We need the fixed conductor of a vacuum interrupter, 6,000 a year. It joins the terminal flange to the fixed contact's cup and carries the bottle's body. Heights are from the flange's upper face.

The flange has a socket 28 mm across and 11 mm deep. Screw holes reach to within 26 mm of the axis. The cup's back lies at 150.5 mm, with a 28 mm socket that a support closes 11 mm further up. A ring with a 39.1 mm bore, which carries the body, must rest at 31 mm.

The stem carries 2,000 A, 31.5 kA for 4 s, and 3,100 N of thrust. A sideways push of 200 N on the body acts at 365 mm. Most of the stem stands in vacuum, so its heat must leave through the flange. Assembly takes it to about 800 °C.

Current and heat both run the whole length, so I take oxygen-free copper, which also gives off little gas in vacuum. It is turned from bar, one end after the other.

The lower 31 mm are 42 mm across and the rest 39 mm. The step is the shoulder on which the ring rests, and the thinner part slides through the ring's bore with 0.05 mm all round for braze filler. At 39 mm the section is 1,195 mm², so 2,000 A makes 1.7 A/mm².

The push bends the stem most at the flange: 200 N × 365 mm on a 42 mm round is 10 MPa, low even for copper softened in the furnace.

Each end has a spigot 27.9 mm across and 10.9 mm long. That leaves 0.05 mm for filler all round it and 0.1 mm at its end, while the full shoulder behind it seats on flange or cup. Chamfers of 0.5 mm lead the spigots in.

The part in build123d (millimetres):

```python
"""Fixed stem."""

from build123d import *

BRAZE_GAP = 0.1  # room for the filler
EDGE = 0.5
FIXED_D, SHOULDER_L = 42, 31  # from the flange; the ring rests on the shoulder
FIXED_INNER_D, FIXED_L = 39, 150.5
SOCKET_D, SOCKET_L = 28, 11  # in the cups and the flange
SPIGOT_D, SPIGOT_L = SOCKET_D - BRAZE_GAP, SOCKET_L - BRAZE_GAP  # its end is brazed too, and in a cup bears the support
UP = (Align.CENTER, Align.CENTER, Align.MIN)
DOWN = (Align.CENTER, Align.CENTER, Align.MAX)


def circles(piece, diameter):
    """The round edges of one diameter, lowest first."""
    return piece.edges().filter_by(GeomType.CIRCLE).filter_by(lambda e: abs(2 * e.radius - diameter) < 0.01).sort_by(Axis.Z)


with BuildPart() as stem:
    for d, top in (FIXED_D, SHOULDER_L), (FIXED_INNER_D, FIXED_L), (SPIGOT_D, FIXED_L + SPIGOT_L):
        Cylinder(d / 2, top, align=UP)
    Cylinder(SPIGOT_D / 2, SPIGOT_L, align=DOWN)
    chamfer([circles(stem, SPIGOT_D)[end] for end in (0, -1)], EDGE)

result = stem.part
```
